A small drone's 69 g battery, 22.2 mm wide, slides forward from the tail to y 5 with its underside at z 13.5, and this piece guides it, and carries it from y -38 on, where ramps hand it over (mm from the ground at mid-body, y forward). Above, it meets four of the frame's screw posts, which end at z 13.2 at x ±14.4, y -22 and 2; below, a flight board with its top at z 9.4 hangs from the same 1.7 mm screws. Loose wires run beside the battery from x 12.8 outward, behind y -45 from x 14.5, and must stay out of its way, plugs stand up from the flight board ahead of y 7.5, and 60,000 pieces are needed a year.

Battery, frame and flight board meet here, so one ABS moulding does the work of a floor, a guide and four spacers. The plate is 1 mm thick, from z 12.2 to 13.2, and ends at y 5, short of the plugs. Two openings between the rails save mass.

The battery rides on two rails 0.3 mm high rather than on the whole plate. Two walls rise to z 33 and stand 0.2 mm off its flanks. Toward the tail they flare out by 1.5 mm over 4.5 mm, so a battery put in askew is led straight. They are 1.35 mm thick at the foot, so their outer faces at x 12.65 keep the wires out.

Bosses of 3.8 mm reach 2.8 mm down onto the flight board. Each screw passes through board and boss into the frame's post, so the floor needs no screws of its own.

CAD program (CadQuery, mm):

```python
"""Bay floor. The pack slides on it between two flared walls, and the flight board hangs under it"""

import math
import cadquery as cq

WALL = 1.2
THIN = 1.0  # the plate
DRAFT = 0.7
SLOPE = math.tan(math.radians(DRAFT))
BIG_CLEAR = 1.9  # tapping screws of the body
BOARD = 0.8
COLUMN_X, COLUMN_Z = 14.4, 13.2
STUB_Y = 2
FLIGHT_SCREWS = [(s * COLUMN_X, y) for y in (-22, STUB_Y) for s in (1, -1)]
RAIL_X = 8.8
FLOOR_BACK = -38
FENCE_Y, FENCE_FLARE, FENCE_TOP = (-50, -45.5, -25.5), 1.5, 33  # walls that guide the pack and keep the wires off it
PACK_HALF = 11.1
PACK_Z = 13.5
PACK_FRONT = 5
FLIGHT_Z = 8.6

under, inner, (mouth, throat, end) = COLUMN_Z - THIN, PACK_HALF + 0.2, FENCE_Y
outer = inner + WALL + 0.15


def block(x0, x1, y0, y1, z, height, radius):
    """An upright block with rounded corners."""
    return (
        cq.Workplane("XY", origin=((x0 + x1) / 2, (y0 + y1) / 2, z))
        .rect(x1 - x0, y1 - y0)
        .extrude(height)
        .edges("|Z")
        .fillet(radius)
    )


def fence_section(z, inset=0):
    """Corners of the right wall at height z, with every side moved in by inset."""
    lean = FENCE_FLARE / (throat - mouth)
    across = math.hypot(1, lean)
    shift = inset * (across - 1) / lean
    return [
        (inner + FENCE_FLARE + inset * (across - lean), mouth + inset, z),
        (inner + inset, throat + shift, z),
        (inner + inset, end - inset, z),
        (outer - inset, end - inset, z),
        (outer - inset, throat - shift, z),
        (outer + FENCE_FLARE - inset * (across + lean), mouth + inset, z),
    ]


def polyhedron(low, high):
    """A solid with flat flanks between two like polygons."""
    flanks = [
        [a, b, d, c]
        for a, b, c, d in zip(low, low[1:] + low[:1], high, high[1:] + high[:1])
    ]
    faces = [
        cq.Face.makeFromWires(cq.Wire.makePolygon([cq.Vector(*p) for p in points], close=True))
        for points in [low, *flanks, high]
    ]
    return cq.Workplane(obj=cq.Solid.makeSolid(cq.Shell.makeShell(faces)))


# the plate, with arms to the screws
part = block(-10.8, 10.8, FLOOR_BACK, PACK_FRONT, under, THIN, 2)
arms = (
    cq.Workplane("XY", origin=(0, 0, under))
    .pushPoints([(0, y) for _, y in FLIGHT_SCREWS[::2]])
    .slot2D(2 * COLUMN_X + 4.4, 4.4)
    .extrude(THIN)
)
part = part.union(arms)
for y0, y1 in ((-35, -25), (-19, -1)):
    part = part.cut(block(-6.5, 6.5, y0, y1, under - 1, THIN + 2, 2))

# feet of the walls
foot = (
    cq.Workplane("XY", origin=(0, 0, under))
    .polyline([
        (RAIL_X + 0.9, throat),
        (inner + FENCE_FLARE, mouth),
        (outer + FENCE_FLARE, mouth),
        (outer, throat),
        (outer, end),
        (RAIL_X + 0.9, end),
    ])
    .close()
    .extrude(THIN)
)

# rails, sunk into the plate up to their bevels
sunk = THIN / 2
rail = (
    block(RAIL_X - 0.8, RAIL_X + 0.8, FLOOR_BACK + 0.3, PACK_FRONT - 1, COLUMN_Z - sunk, PACK_Z - COLUMN_Z + sunk, 0.6)
    .faces(">Z")
    .chamfer(PACK_Z - COLUMN_Z)
)

# drafted walls
fence = polyhedron(
    fence_section(COLUMN_Z),
    fence_section(FENCE_TOP, 0.0095 * (FENCE_TOP - COLUMN_Z)),
)

for piece in (foot, rail, fence):
    part = part.union(piece).union(piece.mirror("YZ"))

# screw bosses, drafted toward their roots
drop = under - (FLIGHT_Z + BOARD)
for x, y in FLIGHT_SCREWS:
    boss = cq.Solid.makeCone(
        3.8 / 2 + SLOPE * drop, 3.8 / 2, drop, cq.Vector(x, y, under), cq.Vector(0, 0, -1)
    )
    part = part.union(cq.Workplane(obj=boss))

screw_holes = (
    cq.Workplane("XY", origin=(0, 0, FLIGHT_Z))
    .pushPoints(FLIGHT_SCREWS)
    .circle(BIG_CLEAR / 2)
    .extrude(COLUMN_Z - FLIGHT_Z + 1)
)
result = part.cut(screw_holes)
```
